A micrometer turns the wafer chuck of a mask aligner by ±5°, pushing on an arm against a spring, and one bracket on the moving slide has to hold micrometer, spring and a height indicator. With the chuck's axis as x = y = 0 and the slide's top as z = 0, the arm's finger lies at x = -44, z = 45.5, between y = 36 and 44; the micrometer has a stem 10 across and 10 long and reaches 28 from its shoulder to the finger, and the spring on the other side is 7.5 across and 26 long, pressing with 4 to 12 N. The indicator, 44 across with an M4 thread in its back, stands at y = 0, z = 14 with its back at x = -52; keep clear of the lift block at x = -28, the housing beyond y = 75 and a feeler pin that comes down to z = 54 over y = 0, and plan for 40 a year.

Micrometer and spring push on the same finger from opposite sides. I put both on one piece, so that their force closes inside it and their seats can be cut in line. It is milled upright from 6061 and anodised, as a U 16 wide with a foot 12 thick.

The micrometer's leg is 10 thick, the length of the stem, and a set screw from above holds the stem. At the full 12 N the leg bends by 12 x 33.5³ / (3 x 69,000 x 1,333) = 0.0016 mm, which is little beside a micrometer's division.

The spring stands in a pocket 8 across and 5 deep, whose floor lies 26 from the finger. Its leg ends at z = 52.5, under the feeler pin. Behind this leg the foot rises to 25, and a cross hole there takes the indicator's screw.

Two M4 screws hold the foot. They stand between the legs, where a key reaches them from above before spring and micrometer go in.

The part in FreeCAD (millimetres):

```python
"""Theta bracket. Its x = 0 is the micrometer's axis, which lies at x = -44 from the chuck's axis; y and z are the brief's."""

import FreeCAD as App
import Part
from FreeCAD import Vector

UP = Vector(0, 0, 1)
REAR = Vector(1, 0, 0)
FAR = Vector(0, 1, 0)
CLEARANCE = {3: 3.4, 4: 4.5, 5: 5.5, 6: 6.6, 8: 9}

FLOOR_Z = 137
FLOOR_LAND = 10
X_SLIDE_Z = FLOOR_Z + FLOOR_LAND
X_SLIDE_H = 16
Y_WAY_Z = X_SLIDE_Z + X_SLIDE_H + 1
Y_SLIDE_Z = Y_WAY_Z + 1
Y_SLIDE_H = 15
MICROMETER_REACH = 28
MICROMETER_STEM = 10
LIFT_Z = Y_SLIDE_Z + Y_SLIDE_H
THETA_FINGER = (36, 44)
THETA_Z = 45.5
THETA_SPRING_L = 26
THETA_SCREW_Y = (24, 53)
INDICATOR_Z = 194


def prism(corners, span):
    """A solid through corners (y, z), from span[0] to span[1] along x."""
    points = [Vector(span[0], y, z) for y, z in corners]
    face = Part.Face(Part.makePolygon(points + points[:1]))
    return face.extrude(Vector(span[1] - span[0], 0, 0))


def drill(point, way, d, depth):
    """A drill that enters at point, against way."""
    return Part.makeCylinder(d / 2, depth, Vector(*point), -way)


shoulder, seat, top = THETA_FINGER[1] + MICROMETER_REACH, THETA_FINGER[0] - THETA_SPRING_L, THETA_Z + 11
bracket = prism([
    (-5, 0), (shoulder, 0), (shoulder, top), (shoulder - MICROMETER_STEM, top),
    (shoulder - MICROMETER_STEM, 12), (seat + 5, 12), (seat + 5, THETA_Z + 7),
    (seat - 5, THETA_Z + 7), (seat - 5, 25), (-5, 25),
], (-8, 8))

holes = [
    drill((8, 0, INDICATOR_Z - LIFT_Z), REAR, CLEARANCE[4], 16),
    drill((0, shoulder, THETA_Z), FAR, MICROMETER_STEM, MICROMETER_STEM),
    drill((0, seat + 5, THETA_Z), FAR, 8, 5),
    drill((0, shoulder - 5, top), UP, 4, 8),
]
holes += [drill((0, y, 12), UP, CLEARANCE[4], 12) for y in THETA_SCREW_Y]
for hole in holes:
    bracket = bracket.cut(hole)

result = bracket.removeSplitter()
Part.show(result)
```
